On our robot a pedestal hangs beneath a lamp tower. Something must hold the two apart at each of the six M6 bolts that join them.

The bolts stand on a 136 mm circle. The pedestal's top is 2 mm aluminium 5052 sheet, with an 8.7 mm hole at each bolt in which a nut is pressed from below, short of the upper face. The underside of the 4 mm lamp plate lies 52 mm above that upper face. The bolt passes down through the plate into the nut and may be tightened to 9 kN.

Lamp leads run out between the bolts, so stay within 15 mm of each bolt's axis. The tower stands on legs of its own, so these six carry only the pedestal; they must be equally long, or it hangs crooked. Dry, indoors, out of the lamps' light. 120 pieces a year.

Length decides how straight the pedestal hangs, so each spacer is faced to 52 mm on the lathe. The material is 6061-T6 bar, drilled 6.6 mm from both ends to clear the M6.

The outside diameter follows from the thin sheet below. At 16 mm, with 0.5 mm chamfers, the end face reaches out to 15 mm. The sheet's hole takes away the middle 8.7 mm, which leaves 117 mm² of contact. At 9 kN that is 77 N/mm², which 5052 sheet bears without denting.

The 8 mm radius is about half the room allowed, so the lamp leads pass freely. The part has no other features and fits either way up.

CAD program (OpenSCAD, mm):

```openscad
// Tower spacer.

$fn = 96;

SKIN = 2;  // sheet of the collar that lies on the lamp plate
DECK_Z = 318;
PEDESTAL_H = 90;
COLLAR_Z = 466;
LAMP_PLATE_T = 4;
SPACER_D = 16;
CLEAR_6 = 6.6;
PEDESTAL_Z = DECK_Z + PEDESTAL_H;
LOWER_PLATE_Z = COLLAR_Z - SKIN - LAMP_PLATE_T;
SPACER_L = LOWER_PLATE_Z - PEDESTAL_Z;
CHAMFER = 0.5;
eps = 0.01;

module spacer() {
    difference() {
        hull() {
            cylinder(d = SPACER_D - 2 * CHAMFER, h = SPACER_L);
            translate([0, 0, CHAMFER])
                cylinder(d = SPACER_D, h = SPACER_L - 2 * CHAMFER);
        }
        translate([0, 0, -eps])
            cylinder(d = CLEAR_6, h = SPACER_L + 2 * eps);
    }
}

spacer();
```
